- Covers a weld behind a bicycle hanger's crossbar, and is the soft stop when the head is pushed home by hand.
- Datum: the crossbar's flat back, 30 mm high.
- A steel plate, 28 mm wide, 31 mm high and 4 mm thick, lies against it. A 19.05 mm tube runs back from the plate's middle, with a 3 mm fillet weld along the left and right of its root, and none above or below.
- At home, the end of a steel neck, 22.2 mm outside and 19.3 mm inside, must stop 10 mm behind the datum.
- The part goes on over the tube's free end, after painting, and must then stay put.
- It carries no part of the bicycle's weight.
- Indoors, in plain sight; 20,000 a year.

Nothing heavy rests on it, it is seen, and it has to be hollow around a weld. At 20,000 a year that points to an injection moulding, in ABS.

It is a block 32.8 mm wide, 27 mm high and 10 mm deep, so its back face is the stop. A 4 mm deep channel takes the steel plate, with 0.4 mm on each side for glue and 2 mm walls outside. The channel runs out above and below, and the plate's ends show by 2 mm.

Behind the channel, a pocket 3.8 mm deep clears the 3 mm weld. That leaves a floor of 2.2 mm, close to the walls' thickness, so the part cools evenly. The neck presses on this floor around the bore.

The 19.35 mm bore slides over the tube and leaves a film for glue. The walls have 1° of draft inside and out, the short bore has none, and the rear edges are rounded to 1.5 mm.

The part in CadQuery (millimetres):

```python
"""Spacer."""

import cadquery as cq

HEAD_T = 4
HEAD_H = 31
SPACER_L = 10
SPACER_H = 27
SPACER_ROUND = 2
SPACER_EDGE = 1.5
HEAD_W, SPACER_W, SPACER_WALL, SPACER_FLOOR = 28, 32.8, 2, 2.2  # with room for a 3 mm fillet weld
CHANNEL_W, SPACER_BORE = 28.8, 19.35  # with room for glue
DRAFT = 1


def spacer_blank():
    """The spacer's outside; its origin is at the crossbar."""
    outline = cq.Sketch().rect(SPACER_W, SPACER_H).vertices().fillet(SPACER_ROUND)
    return (
        cq.Workplane("YZ")
        .placeSketch(outline)
        .extrude(-SPACER_L, taper=DRAFT)
        .faces("<X")
        .edges()
        .fillet(SPACER_EDGE)
    )


# the channel for the head plate
channel = cq.Workplane("YZ").rect(CHANNEL_W, HEAD_H).extrude(-HEAD_T, taper=DRAFT)

# the room for the weld
weld_outline = (
    cq.Sketch()
    .rect(HEAD_W, SPACER_H - 2 * SPACER_WALL)
    .vertices()
    .fillet(SPACER_WALL / 2)
)
weld_room = (
    cq.Workplane("YZ")
    .placeSketch(weld_outline)
    .extrude(SPACER_FLOOR - SPACER_L, taper=DRAFT)
)

bore = cq.Workplane("YZ").circle(SPACER_BORE / 2).extrude(-SPACER_L)

spacer = (
    spacer_blank()
    .cut(channel)
    .cut(weld_room)
    .faces("|X")
    .faces(cq.selectors.NearestToPointSelector((SPACER_FLOOR - SPACER_L, 0, 0)))
    .edges()
    .fillet(SPACER_WALL / 4)
    .cut(bore)
)

result = spacer
```
